Under the handle of a large circuit breaker, a swinging lever carries the upper ends of two main springs across the toggle; 10,000 are made a year. It turns on two 8 mm studs, between frames 48 mm apart and outside springs that span 42.9 mm. From the pivot along the handle's centre line, the handle's foot sits at 70.5 mm on two 4.2 mm screws, 12 mm apart across the mechanism, and a 6 mm pin at 61.5 mm takes both springs, up to about 590 N each. A second 6 mm pin, 43.1 mm up and 29.1 mm toward OFF, resets the cradle. The lever stops at ON against 10 mm sleeves centred 49.6 mm up and 16.5 mm toward ON, and at reset on 10 mm sleeves 27.4 mm up and 48.2 mm toward OFF, even when someone pushes the cap with 250 N at 98 mm.

Between springs and frames only 2.55 mm remains on each side, so the legs are 2 mm sheet. A U, 47.4 mm wide outside, clears the springs by 0.25 mm and the frames by 0.3 mm.

The stops are the legs' own edges. At ON, a 250 N push gives 250 x 98 / 49.6 = about 490 N, shared by two narrow edges. Such edges and the pivot holes would wear in soft steel. I therefore form the part soft in a progressive die from 16MnCr5 and then case harden it to 58 HRC. The case is 0.2 mm deep, which leaves a tough core for the shocks.

These edges lie 11.5 mm from the centre line at the ON sleeves. Toward OFF, a horn on each leg carries the reset pin and reaches over the other sleeves. The spring pin's holes are drilled in line after bending, so that the pin sits square.

The part in build123d (millimetres):

```python
"""Yoke."""

from build123d import *

def turned(point, angle):
    return Vector(point).rotate(Axis.Z, angle)


def polar(radius, angle):
    return turned((radius, 0), angle)


PITCH = 70
SIDES = (-1, 1)
PLAY = 0.2
CHAMBER = 29
YOKE = Vector(-10, 55)
CRADLE = Vector(22.5, 96)
LATCH = Vector(-65, 62)
OFF = 21
ON = 20
RESET = 1.35
SHEET = 2
YOKE_X = 23.7
ANCHOR_R = 61.5
BRIDGE_R = 70.5
PIN_HOLE = 8.15
YOKE_PIN = 6
SLEEVE_D = 10
HANDLE_SCREW_X = 6
RESET_ARM = polar(52, 124)
CUT = Mode.SUBTRACT


def discs(diameter, points, mode=Mode.ADD):
    with Locations(*points):
        Circle(diameter / 2, mode=mode)


def outline(*corners, r=0):
    with BuildSketch(mode=Mode.PRIVATE) as shape:
        Polygon(*map(Vector, corners), align=None)
        if r:
            fillet(shape.vertices(), r)
    add(shape.sketch)


def bore(diameter, points, d0, d1, plane=Plane.XY, mode=CUT):
    with BuildSketch(plane.offset(d0), mode=Mode.PRIVATE) as plan:
        discs(diameter, points)
    extrude(plan.sketch, d1 - d0, mode=mode)


def strip(middle_line, thickness, radius, plane, half_width):
    """Bent strip, with the inner radius of its bends."""
    with BuildSketch(plane, mode=Mode.PRIVATE) as section:
        with BuildLine():
            FilletPolyline(*middle_line, radius=radius + thickness / 2)
        trace(line_width=thickness)
    extrude(section.sketch, half_width, both=True)


def channel(inside, floor, top, thickness, radius):
    """A U of sheet with its legs at both sides, to be trimmed to its side view."""
    x, z = inside + thickness / 2, floor + (thickness if top < floor else -thickness) / 2
    strip([(-x, top), (-x, z), (x, z), (x, top)], thickness, radius, Plane.XZ, PITCH)


drilled = True

half = turned(CRADLE - YOKE, ON).X - SLEEVE_D / 2  # at ON its edge meets the cradle's sleeves
horn = turned(LATCH - YOKE, -OFF - RESET) + Vector(-6.5, SLEEVE_D / 2)  # at reset it meets the latch's
with BuildPart() as yoke:
    channel(YOKE_X - SHEET, BRIDGE_R - SHEET, -10, SHEET, 1.5 * SHEET)
    with BuildSketch(Plane.YZ):
        outline((-8, -8), (8, -8), (half, 36), (half, 80), (-half, 80), (-half, 56), RESET_ARM + Vector(-3, 7), horn, (-18, horn.Y), (-8, 20), r=2)
        discs(PIN_HOLE, [(0, 0)], CUT)
        discs(YOKE_PIN + PLAY, [RESET_ARM, (0, ANCHOR_R)] if drilled else [RESET_ARM], CUT)
    extrude(amount=CHAMBER, both=True, mode=Mode.INTERSECT)
    bore(4.7, [(s * HANDLE_SCREW_X, 0) for s in SIDES], ANCHOR_R, BRIDGE_R)

result = yoke.part
```
